Main contact finger for a gas breaker pole: twenty stand in a ring and share 1250 A, with an 80 kA peak in a fault. Heights count from the lower rim of the carrier that holds them, radii from the ring's axis.

- Upper end bears in a carrier groove of radius 27, 22 to 34 mm up, and can rock there.
- It passes a slot 4.4 mm wide at 0 to 5 mm up, with its floor at radius 29.1 and the floor's corners rounded to 1.6 mm.
- Lower end presses on a moving contact of 24 mm radius, whose straight side ends 2.8 mm below the rim when closed and runs into a 2.5 mm round. Contact must break after about 7 mm of downward travel.
- Two ring-shaped coil springs, of 6 mm coil and 64 mm inner diameter, lie round the fingers at 8 mm below and 27.5 mm above the rim. Each presses every finger with 24 N.
- Chamber wall: radius 41 mm.
- 60,000 a year.

At 60,000 a year the profile is stamped from 4 mm copper ETP, then tumbled and silvered. Only the two contact faces are milled: the pad to the moving contact's radius and the heel to the groove's 27 mm. Stamped flats would touch only along a line.

The pad ends 8 mm below the rim, 5.2 mm past the end of the moving contact's straight side. The break comes later, though: the sprung tip follows the contact's rounded end about 0.6 mm inward, until the finger meets the rounded corners of its slot. That adds about 1.8 mm, so contact breaks after about 5.2 + 1.8 = 7 mm. A pad that ended 10 mm below the rim, 7.2 mm past the straight side, would part only after about 9 mm, 2 mm late. The lower spring seat lies 8 mm below the rim, behind the pad's lower end: with the heel's force behind the upper spring, the pad's middle gets 24 × 35.5 / 34.5 = 25 N. With the other spring seat behind the heel, each spring presses almost wholly through its own contact. Sloping seat walls keep the springs in place.

Between rim and heel the inner side stands at radius 30.4, clear of the slot's floor, so the finger can rock. The narrowest neck, beside the upper seat, is about 4 × 4 mm. At 62.5 A it carries 3.9 A/mm², over a very short length.

CAD program (FreeCAD, mm):

```python
"""Finger. Pad and heel are milled to the rounds that they bear on."""

import FreeCAD as App
import Part
from FreeCAD import Vector

CONTACT_D = 48
CARRIER_L = 68
HEEL_D, HEEL_FROM, HEEL_TO = 54, 22, 34
FINGER_T = 4
FINGER_IN = 30.4
FINGER_OUT = 37.5
FINGER_ROUND = 1
FINGER_STOCK = 0.15
FINGER_BITE = 0.02  # the sprung pads are drawn a little into the cylinder that they press on
GARTERS = (-8, 27.5)
GARTER_SEAT = 32


def finger_corners():
    """(radius, height) of the blank, from the tip's pad past the heel and back over the two spring seats."""
    tip, heel = CONTACT_D / 2 - FINGER_STOCK, HEEL_D / 2 - FINGER_STOCK
    seats = [corner for z in GARTERS[::-1] for corner in
             ((FINGER_OUT, z + 4), (GARTER_SEAT, z + 2.3), (GARTER_SEAT, z - 2.3), (FINGER_OUT, z - 4))]
    # the pad ends at -8, as the sprung tip follows the contact's rounded end inward and parts later
    return [(tip + 3.75, -14), (tip, -8), (tip, -6), (FINGER_IN, -1), (FINGER_IN, HEEL_FROM + 0.1), (heel, HEEL_FROM + 0.1),
            (heel, HEEL_TO - 0.1), (FINGER_OUT, HEEL_TO - 0.1), *seats, (FINGER_OUT, -14)]


def finger_blank(corners):
    points = [Vector(r, -FINGER_T / 2, z) for r, z in corners]
    section = Part.Face(Part.makePolygon(points + points[:1]))
    blank = section.extrude(Vector(0, FINGER_T, 0))
    across = [e for e in blank.Edges if e.BoundBox.YLength > FINGER_T / 2]
    return blank.makeFillet(FINGER_ROUND, across)


# both rounds are turned to keep their seams clear of the finger
contact = Part.makeCylinder(CONTACT_D / 2 - FINGER_BITE, CARRIER_L, Vector(0, 0, -CARRIER_L))
contact = contact.rotated(Vector(0, 0, 0), Vector(0, 0, 1), 180)
heel_round = Part.makeCylinder(HEEL_D / 2, CARRIER_L)
heel_round = heel_round.rotated(Vector(0, 0, 0), Vector(0, 0, 1), 180)

finger = finger_blank(finger_corners())
finger = finger.cut(contact)
finger = finger.cut(heel_round)

result = finger
Part.show(result)
```
